Hold the front bearing's outer ring in a servo motor's aluminium end plate, so that it neither turns nor shifts when the plate warms.

The bearing is 40 mm outside, and its outer ring's bare face begins at about 33 mm diameter. The ring stands 0.2 mm proud of the plate. Around it the plate has four M3 threads on a 48 mm circle, 90° apart, 7 mm deep, and M3 x 8 pan screws are in stock. A fixed bore of 58 mm surrounds the place, and a shaft shoulder of 22 mm turns in the middle. Behind the ring's face there are 8.8 mm to the windings, screw heads included. Axial load is 230 N; I want some 2,000 N of clamping. Quantity: 1,200 a year.

The part is flat and round, so it is laser-cut from S355 sheet, drilled for its screws and zinc plated. Steel gives a thin ring the stiffness it needs to press between its screws.

The bore is 35. It covers the outer ring from 35 to 40 diameter and stays clear of the shield and the turning shoulder. The outside is 57, which fits the 58 bore and leaves 2.8 of metal outside each 3.4 screw hole.

At 2.5 thick, an M3 x 8 screw still reaches 5.3 into the plate. With heads of 2.4 the stack is 4.9 high, which leaves about 4 to the windings. Because the bearing stands proud by 0.2, the screws draw the retainer against it first, and the clamping force lands on the bearing. Each screw then carries at least 500 N for the 2,000 N asked.

The model, in build123d:

```python
"""Bearing retainer."""

import math
from build123d import *

SMALL_CLEAR_D = 3.4
RETAINER_BORE = 35
RETAINER_D = 57
RETAINER_T = 2.5
RETAINER_HOLES_D = 48
RETAINER_ANGLES = (0, 90, 180, 270)


def polar(radius, angle):
    return radius * math.cos(math.radians(angle)), radius * math.sin(math.radians(angle))


def on_circle(diameter, angles):
    return [polar(diameter / 2, a) for a in angles]


with BuildPart() as retainer:
    with BuildSketch():
        Circle(RETAINER_D / 2)
        Circle(RETAINER_BORE / 2, mode=Mode.SUBTRACT)
        with Locations(*on_circle(RETAINER_HOLES_D, RETAINER_ANGLES)):
            Circle(SMALL_CLEAR_D / 2, mode=Mode.SUBTRACT)
    extrude(amount=RETAINER_T)

result = retainer.part
```
